- Sets the height of a spray-boom clamp on a drone's landing leg, so that a fitter needn't measure.
- The leg is a 20 mm round tube.
- Measured up the leg from the skid's axis, a brace collar ends at 133 mm and the boom's clamp must begin at 150 mm.
- The smaller of the two facing rings is 25 mm across.
- Both clamps are pinched tight afterwards. Until then, and if one slips, the piece carries the boom's share: about 20 N in a hard landing.
- It slides on from the leg's lower end. Spray and wash water.
- 800 a year.

The length does the work here: 150 − 133 = 17 mm. A short tube, slid on between the two clamps, sets that distance every time, also when an operator rebuilds a leg in the field.

I saw it from 6061 aluminium tube, 22 mm outside with a 0.9 mm wall. The bore is then 20.2 mm, which slides over the 20 mm leg without rattling much, and the outside stays within the 25 mm ring that it stands on. Its section is 60 mm², so 20 N is nothing to it. The wall is chosen for handling and a square end.

Tumbling takes off the burrs that would scratch the leg or tilt the clamp, and anodising keeps spray from attacking it.

The part in CadQuery (millimetres):

```python
"""Rail spacer."""

import cadquery as cq

RAIL_S, COLLAR_S = 162, 127
COLLAR_T = 12
HUB_T = 24
HUB_SPACER = (22, 0.9)  # the brace sets its collars' height, and a spacer on each sets the rail's


def tube(d, wall, length):
    """From z = 0 up."""
    return cq.Workplane("XY").circle(d / 2).circle(d / 2 - wall).extrude(length)


result = tube(*HUB_SPACER, RAIL_S - COLLAR_S - (HUB_T + COLLAR_T) / 2)
```
